- Lid of a sealed cup: it keeps water from a circuit board, while light and a magnet's field pass through.
- Datum: the cup's axis and its rim, z up.
- Cup below: polycarbonate, bore 52.3, outside 56.5 at the rim, which is moulded with a ridge that melts in an ultrasonic weld. The joint must be permanent and tight.
- Board: its top lies 3.4 below the rim and carries low components.
- Ring above: polycarbonate, bore 62 from z 0 to 2, then a step in to 60.2 that rests on the window and is joined to it.
- Coil spring: 16 outside, stands on the window about the axis and must not wander.
- The key's stem, 9.4 across, strikes the middle at the end of its stroke.
- Water pressure 0.3 bar from above; lamps shine through at radius 20.
- Yearly need: 20,000.

Both neighbours are polycarbonate and the joints are permanent, so the window is clear polycarbonate too, injection moulded and welded to each of them by ultrasound. The ring's step bears on the outer 0.8 mm of the window's top. Two plain faces would melt unevenly there and weld in patches, so a ridge 0.6 mm wide and 0.4 mm high runs round the top at radius 30.5 and melts first. It is left out along the flat, where only 0.2 mm of that seat remains, and for 4 mm on the y axis, where the ring has a drain. The cup's rim brings the ridge for the joint below.

Pressure and the key's stem set the thickness. Taken as a plate resting on a 26 mm radius, 2 mm sees 1.24 × 0.03 × 26² / 2² = 6 MPa under the water and bows about 0.5 mm. A hard thumb, taken as 50 N, adds 3 × 50 / (2π × 2²) × (1 + 1.37 × ln(26 / 4.7)) = 20 MPa and about 0.9 mm through the stem. Together that is 26 MPa, under half of polycarbonate's yield of about 60 MPa, and 1.4 mm, which leaves 2 mm over the board for its components.

The disc is 61.8 mm across, so it overhangs the cup and gives the ring its seat. A rib 1.2 mm deep and 52 mm across centres it in the cup's bore with 0.15 mm all round. On top, a low bead with a 16.6 mm inside diameter at its foot keeps the spring in place. One edge is cut to a flat, so that the gate's stub doesn't foul the ring.

CAD program (FreeCAD, mm):

```python
"""Key window, drawn as moulded: it is welded onto the cup (the pod), and its own ridge melts into the ring."""

import FreeCAD as App
import Part
from FreeCAD import Vector

WINDOW_R, WINDOW_FLAT = 30.9, 30.3
POD_R = 28
RIDGE_R, RIDGE_WIDE, RIDGE_HIGH = 30.5, 0.6, 0.4  # the ridge that melts into the ring


def block(x0, x1, y0, y1, z0, z1):
    return Part.makeBox(x1 - x0, y1 - y0, z1 - z0, Vector(x0, y0, z0))


def turned(points):
    """Corners (r, z) revolved about z."""
    corners = [Vector(r, 0, z) for r, z in points]
    face = Part.Face(Part.makePolygon(corners + corners[:1]))
    return face.revolve(Vector(0, 0, 0), Vector(0, 0, 1), 360)


part = turned([(0, 0), (POD_R - 3.2, 0), (POD_R - 3.1, -1.2), (POD_R - 2.3, -1.2), (POD_R - 2, -0.9), (POD_R - 2, 0), (WINDOW_R, 0), (WINDOW_R, 2),
               (9.6, 2), (9.5, 3), (8.4, 3), (8.3, 2), (0, 2)])
part = part.cut(block(WINDOW_FLAT, 33, -12, 12, 0, 3))  # a flat for the gate
ridge = turned([(RIDGE_R - RIDGE_WIDE / 2, 2), (RIDGE_R + RIDGE_WIDE / 2, 2), (RIDGE_R + 0.05, 2 + RIDGE_HIGH), (RIDGE_R - 0.05, 2 + RIDGE_HIGH)])
ridge = ridge.cut([block(29, 33, -7, 7, 1, 3), block(-2, 2, 29, 33, 1, 3)])  # left out along the flat and at the ring's drain

result = part.fuse(ridge).removeSplitter()
Part.show(result)
```
